Design the housing that holds a stepper's thrust bearings and carries its linear guide. Datum: stator's front face on the rotor axis; z forward, y up.

- Stator: 28 mm square, corners ground to 36.99 mm, concentric with the bearings for a 0.06 mm air gap. Windings reach z 2.5 within 25 mm diameter; pegs stand 0.2 at (±12, ±8). M2.5 screws on a 23 mm square reach z 7; 2 mm dowels at (8.3, ±12.1).
- Bearing pair: 24 mm outside, z 5.9 to 15.9, or up to 0.5 shorter. An M25 × 0.75 ring nut, its thread starting 0.6 behind the pair, presses with 500 N; stall adds 160 N.
- Nut housing at z 17.7: spigot 23.98 × 1.8; 2 mm dowel at (−8.3, 12.1), 2.5 deep; M1.6 screws at (±12.2, ±7.8), 2.6 deep.
- Guide carrier at y −14: key 2.98 × 0.8 at x −5.5; M2 screws at x ±9.5, z 10.5 and 15.5, 3.2 deep; 0.62 N m tilt.

1,000 yearly.

The air gap decides how this is made. Bearing seat and stator register must share one axis, so both are cut in one set-up from the stator's side, in 6061 square bar. The register is four corner lugs, 1.4 mm long and bored to 37 mm.

The 24 mm bore runs out straight at the front, where the neighbour's spigot serves as shoulder. Behind the bearings the bore opens into the M25 thread. With a short pair the ring nut's thread advances to z 5.8; one and a half pitches more for the tap make the thread 6.9 mm deep. The rear outer ring still has 3.3 of its 5 mm seated. The wall outside the thread is 1.5 mm at the flats and 1.1 mm at the keyway.

A room 25.6 mm wide and 2.8 deep clears the windings, and shallow pits clear the pegs. The underside is one flat with a keyway 3 mm wide and 1 deep, cut in the same set-up, so the guide follows the bearing axis.

The part in FreeCAD (millimetres):

```python
"""Bearing housing. z = 0 is the face on the stator. One bore takes the bearing pair and the nut housing's spigot; the underside is the guide's only seat."""

import FreeCAD as App
import Part
from FreeCAD import Vector

EDGE = 0.3  # broken edges and lead-ins
PITCH = {1.6: 0.35, 2: 0.4, 2.5: 0.45, 3: 0.5}
POINT = 0.3  # a drill's point over its diameter
FRAME = 28
BOLT_SQUARE = 23
CORNERS = [(i * BOLT_SQUARE / 2, j * BOLT_SQUARE / 2) for i, j in ((1, 1), (-1, 1), (-1, -1), (1, -1))]
FLANGE_T = 2.2
FLANGE_SCREWS = [(i * 12.2, j * 7.8) for i, j in ((1, 1), (-1, 1), (-1, -1), (1, -1))]
FLANGE_TAP, TIE_TAP = 3.2, 7.8  # in the bearing housing
NUT_HOUSING_L = 12.6
BEARING_HOUSING_L, HOUSING_CORNER = 17.7, 0.4
REGISTER_D, LUG_L, LUG_LEAD = 37, 1.4, 0.2  # four lugs centre the housing on the stator's ground corners
BEARING_SPIGOT = 1.8  # centres the nut housing, and is the shoulder of the outer rings
COIL_ROOM_D = 25.6
FRONT_COIL_ROOM = 2.8
DOWEL_D, DOWEL_DEPTH, DOWEL_SLIP = 2, 2.7, 0.1
LONG_DOWEL_SEAT = 4
SEAM_DOWEL = (-8.3, 12.1)  # clocks the nut housing
STATOR_DOWELS = [(8.3, 12.1), (8.3, -12.1)]  # they reach past the rotor's teeth, and lead the stator over them
MAIN_D = 24
MAIN_W = 5
RING_THREAD = 25
RING_PITCH = 0.75
RING_NOSE_L = 0.6
PAIR_SHORT = 0.5
TAP_ROOM, SEAT_LEAD_R = 0.3, 0.76  # the thread's core goes on past the tap, and runs out into the open seat as its lead-in
STATOR_PEGS = [(i * 12, j * 8) for i, j in ((1, 1), (-1, 1), (-1, -1), (1, -1))]
PEG_ROOM_D, PEG_ROOM = 1.5, 0.5
BOND = 0.02  # play for adhesive
CARRIER_SIDE, CARRIER_SCREWS, CARRIER_TAP = 9.5, (-17, -22), 3.8
KEY_AT = -5.5
KEY_W = 3
KEYWAY_DEPTH = 1
S_NUT_HOUSING = -FLANGE_T - NUT_HOUSING_L
S_BEARING_HOUSING = S_NUT_HOUSING - BEARING_HOUSING_L
S_BEARINGS = S_NUT_HOUSING - BEARING_SPIGOT
S_LOCK = S_BEARINGS - 2 * MAIN_W
RING_TAP = S_LOCK - S_BEARING_HOUSING - RING_NOSE_L + PAIR_SHORT + 1.5 * RING_PITCH  # the tap's lead ends beyond the ring nut's thread
RING_CORE_L = RING_TAP + TAP_ROOM + SEAT_LEAD_R


def top(z, points):
    """Places for holes that enter a face from above."""
    return [App.Placement(Vector(x, y, z), App.Rotation()) for x, y in points]


def under(z, points):
    """Places for holes that enter a face from below."""
    return [App.Placement(Vector(x, y, z), App.Rotation(Vector(1, 0, 0), 180)) for x, y in points]


def placed(shape, places):
    """A copy of the shape at each place."""
    return [shape.transformed(place.toMatrix()) for place in places]


def hole(d, depth, lead=0.0):
    """A flat-bottomed hole with a chamfered mouth."""
    bore = Part.makeCylinder(d / 2, depth - lead, Vector(0, 0, -depth))
    if lead:
        bore = bore.fuse(Part.makeCone(d / 2, d / 2 + lead, lead, Vector(0, 0, -lead))).removeSplitter()
    return bore


def drilled(d, depth):
    """A blind hole that ends in the drill's point."""
    point = Part.makeCone(0, d / 2, POINT * d, Vector(0, 0, -depth - POINT * d))
    return hole(d, depth).fuse(point).removeSplitter()


def tapped(d, depth):
    """A blind metric thread, drilled one and a half pitches deeper."""
    return drilled(d - PITCH[d], depth + 1.5 * PITCH[d]).fuse(hole(d, depth)).removeSplitter()


def dowel_hole(d, depth):
    """Reamed, with a lead-in, and drilled a little deeper."""
    return drilled(DOWEL_D - 0.2, depth + 0.5).fuse(hole(d, depth, 0.15)).removeSplitter()


def frame_section(corner):
    a = FRAME / 2
    b = a - corner
    points = [(a, -b), (a, b), (b, a), (-b, a), (-a, b), (-a, -b), (-b, -a), (b, -a), (a, -b)]
    return Part.Face(Part.makePolygon([Vector(x, y, 0) for x, y in points]))


def corner_lugs():
    """They stand on z = 0, and are bored in one holding with the housing's bearing seat."""
    lugs = frame_section(HOUSING_CORNER).extrude(Vector(0, 0, LUG_L))
    return lugs.cut(hole(REGISTER_D, LUG_L, LUG_LEAD).translated(Vector(0, 0, LUG_L)))


core = Part.makeCylinder((RING_THREAD - RING_PITCH) / 2, RING_CORE_L)
core = core.makeFillet(SEAT_LEAD_R, [e for e in core.Edges if abs(e.CenterOfMass.z - RING_CORE_L) < 1e-6])

housing = frame_section(HOUSING_CORNER).extrude(Vector(0, 0, BEARING_HOUSING_L))
housing = housing.cut(hole(MAIN_D, BEARING_HOUSING_L, EDGE).translated(Vector(0, 0, BEARING_HOUSING_L)))
housing = housing.fuse(placed(corner_lugs(), under(0, [(0, 0)]))[0]).removeSplitter()
for bore in (hole(COIL_ROOM_D, FRONT_COIL_ROOM, 0.2), hole(RING_THREAD, RING_TAP)):
    housing = housing.cut(placed(bore, under(0, [(0, 0)]))[0])
housing = housing.cut(core)

cuts = placed(tapped(1.6, FLANGE_TAP), top(BEARING_HOUSING_L, FLANGE_SCREWS))
cuts += placed(drilled(DOWEL_D + DOWEL_SLIP, DOWEL_DEPTH), top(BEARING_HOUSING_L, [SEAM_DOWEL]))
cuts += placed(tapped(2.5, TIE_TAP), under(0, CORNERS))
cuts += placed(dowel_hole(DOWEL_D + BOND, LONG_DOWEL_SEAT), under(0, STATOR_DOWELS))
cuts += placed(hole(PEG_ROOM_D, PEG_ROOM), under(0, STATOR_PEGS))
cuts.append(Part.makeBox(KEY_W, KEYWAY_DEPTH, BEARING_HOUSING_L, Vector(KEY_AT - KEY_W / 2, -FRAME / 2, 0)))
cuts += placed(tapped(2, CARRIER_TAP), [
    App.Placement(Vector(x, -FRAME / 2, s - S_BEARING_HOUSING), App.Rotation(Vector(1, 0, 0), 90))
    for s in CARRIER_SCREWS for x in (CARRIER_SIDE, -CARRIER_SIDE)
])
for tool in cuts:
    housing = housing.cut(tool)

result = housing.removeSplitter()
Part.show(result)
```
